Two toothed belts in a robot's forearm each link a motor to a gear shaft at 1:1. One pulley design must serve all four shaft ends, 4,000 a year.

Datum: the face of the ring or spacer that the pulley is drawn against.

- Belts: 3GT, 9 mm wide, 603 and 420 mm long, on centres of 253.5 and 162 mm, running 9 mm from the datum.
- Shaft: 14 mm, ending at 12 mm, with a 5 × 5 × 10 key and an M5 end thread; washer 20 × 1.5.
- A fixed housing mouth, 25 mm in bore, stands 1.5 mm past the datum.
- A cover lies 20 mm from the datum.
- Belt pull 101 N at the peak, 4,500 rpm. The belt must not wander off.

The belt lengths settle the teeth: (603 − 2 × 253.5) / 3 = 32, which gives 29.8 mm over the tips. At 101 N the load is small and the pulley should spin up easily, so I turn it from 6061-T6, mill the grooves and broach the keyway.

A hub 22 mm across and 2.5 mm long reaches through the housing's mouth to the ring, and the rim stays 1 mm clear of the housing. One flange, 34 mm across, is turned on. The cutter runs in from the other end, so that side has a 25 mm seat for a pressed-on flange. The flanges stand 10 mm apart for the 9 mm belt. Grooves that end square against the turned flange can't be milled: a 2 mm cutter leaves the last 1 mm unfinished, and the belt's edge runs 0.5 mm from that flange. So the cutter runs out into a relief beside the flange, 1.5 mm wide and turned down to 27 mm, which is 0.2 mm below the grooves' root. That leaves teeth 8.5 mm long; 8 mm of the belt lies on them, good for 160 of its 180 N against the 101 N.

The washer sits in a 21 mm recess whose floor lies at 12.3 mm, just past the shaft's end. The screw therefore clamps the pulley and not the shaft. Total length is 16 mm.

The part in CadQuery (millimetres):

```python
"""Pulley."""

import cadquery as cq

PRESS = 0.07  # interference between two turned pieces: twice IT8
NIP = 0.15  # the washer's seat stands past the shaft's end by twice this much, so that the screw loads the pulley
LEAD_IN = 0.3

SHAFT_DIAMETER, SHAFT_LENGTH = 14, 30
KEY_WIDTH = 5
KEY_ROOM = 0.3  # over a key, in the hub
KEY_PROUD = 2  # DIN 6885
KEY_TOP = SHAFT_DIAMETER / 2 + KEY_PROUD

WEB = 44
PULLEY_TEETH = 32
PULLEY_START, PULLEY_DIAMETER, PULLEY_FACE, GROOVE_WIDTH, GROOVE_DEPTH = 62, 29.8, (4, 14), 2, 1.2  # plain slots stand for the grooves, which are cut to the 3GT profile
PULLEY_RELIEF = (27, PULLEY_FACE[0] + 1.5)  # diameter and end: the grooves' cutter runs out here, 0.5 short of the turned flange
SHAFT_END = WEB + SHAFT_LENGTH
PULLEY_RECESS = SHAFT_END - PULLEY_START + 2 * NIP

# radii of the turned blank
hub, flange, relief, teeth = 22 / 2, 34 / 2, PULLEY_RELIEF[0] / 2, PULLEY_DIAMETER / 2
spigot, recess, bore = (25 + PRESS) / 2, 21 / 2, SHAFT_DIAMETER / 2
height = 16

# half section (r, z), outer corners chamfered
profile = [
    (hub - LEAD_IN, 0),
    (hub, LEAD_IN),
    (hub, 2.5),
    (flange - LEAD_IN, 2.5),
    (flange, 2.5 + LEAD_IN),
    (flange, PULLEY_FACE[0] - LEAD_IN),
    (flange - LEAD_IN, PULLEY_FACE[0]),
    (relief, PULLEY_FACE[0]),
    (relief, PULLEY_RELIEF[1]),
    (teeth - LEAD_IN, PULLEY_RELIEF[1]),
    (teeth, PULLEY_RELIEF[1] + LEAD_IN),
    (teeth, PULLEY_FACE[1] - LEAD_IN),
    (teeth - LEAD_IN, PULLEY_FACE[1]),
    (spigot, PULLEY_FACE[1]),
    (spigot, height - LEAD_IN),
    (spigot - LEAD_IN, height),
    (recess + LEAD_IN, height),
    (recess, height - LEAD_IN),
    (recess, PULLEY_RECESS),
    (bore + LEAD_IN, PULLEY_RECESS),
    (bore, PULLEY_RECESS - LEAD_IN),
    (bore, LEAD_IN),
    (bore + LEAD_IN, 0),
]
blank = cq.Workplane("XZ").polyline(profile).close().revolve(360, (0, 0, 0), (0, 1, 0))

groove_start = PULLEY_RELIEF[1] - GROOVE_WIDTH / 2
groove_inside, groove_outside = PULLEY_DIAMETER / 2 - GROOVE_DEPTH, 20
grooves = (
    cq.Workplane("XY", origin=(0, 0, groove_start))
    .polarArray((groove_inside + groove_outside) / 2, 0, 360, PULLEY_TEETH)
    .slot2D(groove_outside - groove_inside, GROOVE_WIDTH)
    .extrude(PULLEY_FACE[1] - groove_start)
)

keyway = cq.Workplane("XY").box(KEY_TOP + KEY_ROOM, KEY_WIDTH, PULLEY_RECESS, centered=(False, True, False))

result = blank.cut(grooves).cut(keyway)
```
